Last gear in the drive of a floor robot's wheel; it turns the wheel's axle. Datum: outer face of the axle bearing beside it, z away from the bearing, mm.

- Axle: diameter 5, knurled, from z 0 to 5.4; the last 0.4 is chamfered.
- Bearing: inner ring 8.2 across; nothing may touch its outer ring.
- Driven by a PA6 pinion: 12 teeth, module 0.8, 20 degrees, shift +0.3, centre distance 24, from z −0.2 to 5.6. The reduction is 4:1.
- Room: radius 20.8, and a ceiling at z 5.9.
- Torque 0.15 N m at 82 rpm, with peaks of 0.6 N m.
- Lasts without upkeep in a closed case.
- 60,000 a year.

A 4:1 step from 12 teeth gives 48. With the pinion shifted by +0.3, this gear takes −0.3, which keeps the centre distance at 24 mm. Acetal runs well against the PA6 pinion, and 60,000 a year justify a moulding tool that forms the teeth directly.

The peak tooth force is 0.6/0.0192 = 31 N. At worst it acts near the tooth's tip, 1.67 mm above the root, which the shift of −0.3 leaves 1.5 mm thick. On a face 4.5 mm wide this bends the tooth roots with 6 × 31 × 1.67/(4.5 × 1.5²) = 31 MPa, which acetal bears for short peaks if the roots are rounded; at the rated torque it is a quarter of that. In sharp corners the stress climbs well above this and acetal cracks. So the roots have a radius of 0.2 mm, which holds the peak to about 1.5 × 31 = 47 MPa, under acetal's yield at some 65; the pinion's tips stay 0.2 mm off the root, so they clear it. The pinion is wider than the gear, so the whole face meshes.

The hub is 8.2 mm across, as the bearing's inner ring, and stands 0.4 mm out from the gear. So it touches that ring only. Its bore, 4.95, presses onto the knurl over 4.7 mm: of the hub's 5.4 mm, the bore's lead-in takes 0.3 and the axle's chamfer 0.4.

Between hub and rim the gear is hollowed to a 2 mm web. Thick plastic there would sink and pull the teeth out of round.

The model, in CadQuery:

```python
"""Axle gear. The brief's datum, the bearing's outer face, lies at z = 9.4 here."""

import math
import cadquery as cq

WALL = 2
PRESS = 0.05
LAST_MODULE = 0.8
WHEEL = 48
SHIFT = 0.3
BACKLASH = 0.1
TOOTH_ROOT = 0.2  # radius at the teeth's roots; the pinion's tips stay as far off
PLANE_3 = 9.8
AXLE_END = 5
AXLE_BEARINGS = (-8, 4.4)
AXLE_GEAR_W = 4.5
BEARING_686 = (6, 8.2, 13, 5)


def polar(r, degrees, about=(0, 0)):
    return about[0] + r * math.cos(math.radians(degrees)), about[1] + r * math.sin(math.radians(degrees))


def teeth(plane, module, count, shift=0):
    """Involute teeth of 20 degrees, with rounded roots; the first stands on +x."""
    pitch, angle = module * count / 2, math.radians(20)
    base, root, tip = pitch * math.cos(angle), pitch + module * (shift - 1.25), pitch + module * (shift + 1)

    def involute(r):
        return math.tan(math.acos(base / r)) - math.acos(base / r)

    def half(r):
        thickness = module * (math.pi / 2 + 2 * shift * math.tan(angle)) - BACKLASH / 2
        return math.degrees(thickness / (2 * pitch) + involute(pitch) - involute(max(r, base)))

    slope = math.degrees(math.acos(base / (root + TOOTH_ROOT)))
    x, y = polar(TOOTH_ROOT, 90 + slope, (root + TOOTH_ROOT, 0))  # where the root's radius runs into the flank
    start = math.hypot(x, y)
    bend = half(start) + math.degrees(math.atan2(y, x))  # from the tooth's middle to the centre of that radius
    mid, step = (start + tip) / 2, 360 / count

    outline = plane.moveTo(*polar(root, -bend))
    for k in range(count):
        middle = k * step
        before = polar(root + TOOTH_ROOT, middle - bend)
        after = polar(root + TOOTH_ROOT, middle + bend)
        outline = (
            outline
            .threePointArc(polar(TOOTH_ROOT, middle - (bend - 135), before), polar(start, middle - half(start)))
            .threePointArc(polar(mid, middle - half(mid)), polar(tip, middle - half(tip)))
            .lineTo(*polar(tip, middle + half(tip)))
            .threePointArc(polar(mid, middle + half(mid)), polar(start, middle + half(start)))
            .threePointArc(polar(TOOTH_ROOT, middle + (bend - 135), after), polar(root, middle + bend))
            .lineTo(*polar(root, middle + step - bend))
        )
    return outline.close()


def make_axle_gear():
    low, wide, hub = AXLE_BEARINGS[1] + BEARING_686[3], AXLE_GEAR_W, BEARING_686[1] / 2
    gear = teeth(cq.Workplane("XY", origin=(0, 0, PLANE_3)), LAST_MODULE, WHEEL, -SHIFT).extrude(wide)
    recess = cq.Workplane("XY", origin=(0, 0, PLANE_3 + WALL)).circle(15.8).extrude(wide - WALL)
    boss = cq.Workplane("XY", origin=(0, 0, low)).circle(hub).extrude(PLANE_3 + 5 - low)
    return (
        gear.cut(recess)
        .union(boss)
        .faces("<Z").workplane(origin=(0, 0, low)).hole(AXLE_END - PRESS)
        .faces("<Z").edges(cq.selectors.RadiusNthSelector(0)).chamfer(0.3)
    )


result = make_axle_gear()
```
